This part closes the left side of a robot's upper arm, behind which the cables coil on their way to the elbow.

- The arm's flat rim is a long round-ended shape: 47.5 mm radius at the lower centre, 49.5 mm at the upper, 181.2 mm apart. The lower centre is the datum.
- M3 threads in the rim: one on the centre line, 43 mm below the datum; and pairs at 26, 84 and 142 mm above it, 43.3, 44 and 44.6 mm to each side.
- The cables move, and rise up to 10 mm out of the rim's plane.
- Users want two M3 threads on the outside for cable clips, 35 mm apart.
- The arm swings at 250°/s, so nothing may catch on it.
- Workshop dust and splashes stay out.
- 300 a year; tooling about 4,000 euros.

Ten millimetres of moving cable set the depth. The cover stands 16 mm out with a 3.5 mm wall, which leaves 12.5 mm inside.

I sand cast it in A356. The pattern is cheap, and the metal takes threads and knocks. Its sides lean by 3° so that the pattern draws, and they start exactly on the arm's rim. A 5 mm chamfer runs round the outer edge, so nothing catches as the arm swings.

The back is milled flat for sealant. Seven 9 mm wide pockets, open to the edge, sink the M3 heads and leave 3 mm of metal under them. A key goes straight in. Bosses behind the pockets carry the clamping force down to the seam. Their flanks are 14.5 mm high in the casting, and would tear the sand if they stood square. So they lean by 1.5°, which makes them 0.4 mm wider on each side at the outer wall than at the seam. The two clip threads pass through the wall, so they are closed with set screws until someone needs them. The cables come within 2.5 mm of the wall's inside, so a clip's screw may reach at most 5 mm in from the outer face, and the manual must say so.

The model, in CadQuery:

```python
"""Left arm cover.

The origin is on the shoulder's axis, midway across the arm. The rim lies at x = -85, and the cover stands out to -x.
The brief's datum, the rim's lower centre, is J3_MOTOR, at y = 15.8, z = 154.5; the upper centre is J3.
"""

import math
import cadquery as cq

ARM_LENGTH = 335
J3 = (0, ARM_LENGTH)  # y, z in the upper arm
COVER_WALL = 3.5
CLEAR = {2.5: 2.9, 3: 3.4, 4: 4.5, 5: 5.5, 6: 6.6, 8: 9}


def step(point, angle, distance):
    return point[0] + distance * math.cos(math.radians(angle)), point[1] + distance * math.sin(math.radians(angle))


def heading(a, b):
    return math.degrees(math.atan2(b[1] - a[1], b[0] - a[0]))


def tangent(a, ra, b, rb, hand):
    """Ends of the outer tangent of two circles, to the left (1) or right (-1) of the way from a to b."""
    angle = heading(a, b) + hand * math.degrees(math.acos((ra - rb) / math.dist(a, b)))
    return step(a, angle, ra), step(b, angle, rb)


class Belt:
    """High-torque GT stage: pitch and length of the belt, teeth at the motor and at the reducer."""

    def __init__(self, pitch, length, driver, driven):
        self.pitch = pitch
        self.length = length
        self.driver = driver
        self.driven = driven

    def pitch_d(self, teeth):
        return teeth * self.pitch / math.pi

    @property
    def centres(self):
        span = self.length - self.pitch * (self.driver + self.driven) / 2
        return (span + math.sqrt(span ** 2 - 2 * (self.pitch_d(self.driven) - self.pitch_d(self.driver)) ** 2)) / 4


J3_BELT = Belt(5, 500, 25, 30)
ARM_DRAFT = 3
ARM_SEAM = 85
ARM_X = 101
POD_R = 52
PRONG_R = 54
J3_MOTOR = step(J3, -85, J3_BELT.centres)
ARM_COVER_EDGE = 5
ARM_SCREW_INSET, ARM_SCREW_STATIONS = 4.5, (26, 84, 142)  # from the motor toward J3
ARM_POCKET, ARM_POCKET_FLOOR = 9, 88
ARM_TAP_MIDDLE, ARM_TAP_SPAN = (9, 112), 35  # across and along the belt


def oval(x, a, ra, b, rb):
    """Two circles joined by their outer tangents."""
    left, right, way = tangent(a, ra, b, rb, 1), tangent(a, ra, b, rb, -1), heading(a, b)
    return (
        cq.Workplane("YZ", origin=(x, 0, 0))
        .moveTo(*left[0])
        .lineTo(*left[1])
        .threePointArc(step(b, way, rb), right[1])
        .lineTo(*right[0])
        .threePointArc(step(a, way, -ra), left[0])
        .close()
    )


def prism(a, ra, b, rb, start, end, taper):
    """An oval drawn at x = start and run to x = end, narrowing by its taper."""
    less = abs(end - start) * math.tan(math.radians(taper))
    outlines = [oval(start, a, ra, b, rb).val(), oval(end, a, ra - less, b, rb - less).val()]
    return cq.Workplane(obj=cq.Solid.makeLoft(outlines, True))


def pockets(screws, reach=14):
    """Runs of the edge pockets for a list of (screw, way out)."""
    return [(point, step(point, way, reach)) for point, way in screws]


def places(screws):
    return [point for point, _ in screws]


def beside(motor, reducer, offsets):
    """Points given across and along a belt, from its motor."""
    way = heading(motor, reducer)
    return [step(step(motor, way - 90, u), way, v) for u, v in offsets]


ARM_SLOPE = math.tan(math.radians(ARM_DRAFT))
ARM_COVER_R = (POD_R - ARM_SEAM * ARM_SLOPE, PRONG_R - ARM_SEAM * ARM_SLOPE)
ARM_WAY = heading(J3_MOTOR, J3)
ARM_COVER_SCREWS = [(step(J3_MOTOR, ARM_WAY, ARM_SCREW_INSET - ARM_COVER_R[0]), ARM_WAY + 180)] + [
    (beside(J3_MOTOR, J3, [(way * (ARM_COVER_R[0] + (PRONG_R - POD_R) * s / J3_BELT.centres - ARM_SCREW_INSET), s)])[0], ARM_WAY - 90 * way)
    for way in (1, -1) for s in ARM_SCREW_STATIONS]
ARM_TAPS = beside(J3_MOTOR, J3, [step(ARM_TAP_MIDDLE, way, ARM_TAP_SPAN / 2) for way in (180, 0)])


def arm_cover_body(wall):
    """The cover; with wall, the room inside it."""
    return (
        prism(J3_MOTOR, ARM_COVER_R[0] - wall, J3, ARM_COVER_R[1] - wall,
              -ARM_SEAM + bool(wall), -ARM_X + wall, ARM_DRAFT)
        .faces("<X").edges().chamfer(ARM_COVER_EDGE - wall / 2)
    )


# A boss round each screw, run outward into the wall
room = arm_cover_body(COVER_WALL)
boss_r = ARM_POCKET / 2 + 3.2
for a, b in pockets(ARM_COVER_SCREWS, 8):
    room = room.cut(prism(a, boss_r, b, boss_r + 1, -ARM_X, -ARM_SEAM + 5, 1.5))

cover = arm_cover_body(0).cut(room)

# Edge pockets for the screws' heads
for a, b in pockets(ARM_COVER_SCREWS):
    cover = cover.cut(
        oval(-ARM_POCKET_FLOOR, a, ARM_POCKET / 2, b, ARM_POCKET / 2).extrude(-(ARM_X - ARM_POCKET_FLOOR + 1))
    )

cover = (
    cover.copyWorkplane(cq.Workplane("YZ", origin=(-ARM_SEAM, 0, 0)))
    .pushPoints(places(ARM_COVER_SCREWS))
    .hole(CLEAR[3], ARM_POCKET_FLOOR - ARM_SEAM + 1)
    .pushPoints(ARM_TAPS)
    .hole(3)  # M3; cables move behind them: a clip's screw may reach 5 mm in
)

result = cover
```
